One hoist hook lifts a complete vacuum pump of 42 kg by this part.

- It must bear three times the weight, 1,240 N. The pump hangs tilted, so the pull leans up to 27° out of the upright, toward the part that backs the plate.
- It is fastened to an aluminium casting through two M8 threads at x ±35, 100 mm above the shaft axis.
- The casting has a flat-bottomed pocket there, 118 wide, 5.5 deep and open at the top. Downward there is room to 83 above the axis, where the casting's air slots begin. The casting's top edge is 119 above the axis. Another casting closes the pocket's front, so nothing but screw heads and washers may stand out of it.
- The hook is up to 20 mm thick and must pass above the casting.
- Top at most 180 above the axis.
- Indoor use; 3,000 a year.

A flat plate does the whole job, so it is laser cut from S235, tumbled and powder coated, with no bend or weld. At 5 mm it lies 0.5 below the pocket's mouth.

The eye is 26 mm, for a 20 mm hook. Its centre is at 134, so its lower edge clears the casting by 2 mm. The strap over the eye is the weakest place, 5 × 5 mm. Taken as clamped across 18 mm, it sees 1,240 × 18 / 8 / 20.8 = 134 MPa under an upright pull, against a yield of 235. A proof load is to confirm this estimate.

From the eye the edges fall at 35° to the full width of 116, which spreads the pull to both screws. The leaning pull of 1,240 × sin 27° = 563 N also bends the plate. Across the middle of the eye, 13 mm below the hook, 37 mm of width is left: 563 × 13 / 153 = 48 MPa. The strap has it worse, as it also bends sideways: 563 × 18 / 8 / 20.8 = 61 MPa, on top of 134 × cos 27° = 119 MPa from the upright share. That makes 180 MPa at its corner, still below yield, so the proof load must lean by 27° too. The screw holes are 9 mm.

The part in build123d (millimetres):

```python
"""Lifting plate."""

from math import cos, radians, tan
from build123d import *

Z = Vector(0, 0, 1)
CLEAR_M8 = 9
LIFT_W, LIFT_T, LIFT_EYE_Y, LIFT_EYE_D, LIFT_R, LIFT_LOW = 116, 5, 134, 26, 18, 86
LIFT_BOLTS = [(-35, 100), (35, 100)]


def at(points, z):
    return [(x, y, z) for x, y in points]


def outline(*corners):
    """A face from corners (x, y) or (x, y, radius)."""
    turn = sum(a[0] * b[1] - a[1] * b[0] for a, b in zip(corners, corners[1:] + corners[:1]))
    with BuildSketch() as sketch:
        Polygon(*[c[:2] for c in corners[::1 if turn > 0 else -1]], align=None)
        for r in sorted({c[2] for c in corners if len(c) > 2}):
            fillet([v for v in sketch.vertices() if any(c[2:] == (r,) and abs(v.X - c[0]) + abs(v.Y - c[1]) < 1e-4 for c in corners)], r)
    return sketch.face()


def cut(*solids):
    add(list(solids), mode=Mode.SUBTRACT)


def holes(mouths, out, d, depth):
    cut(*[Solid.make_cylinder(d / 2, depth, Plane(mouth, z_dir=-out)) for mouth in mouths])


def lifting_outline():
    slope = radians(35)
    apex = LIFT_EYE_Y + LIFT_R / cos(slope)
    shoulder = apex - LIFT_W / 2 * tan(slope)
    return outline((-LIFT_W / 2, LIFT_LOW, 10), (LIFT_W / 2, LIFT_LOW, 10), (LIFT_W / 2, shoulder, 3), (0, apex, LIFT_R), (-LIFT_W / 2, shoulder, 3))


with BuildPart() as plate:
    extrude(lifting_outline(), LIFT_T)
    holes([(0, LIFT_EYE_Y, LIFT_T)], Z, LIFT_EYE_D, LIFT_T)
    holes(at(LIFT_BOLTS, LIFT_T), Z, CLEAR_M8, LIFT_T)

result = plate.part
```
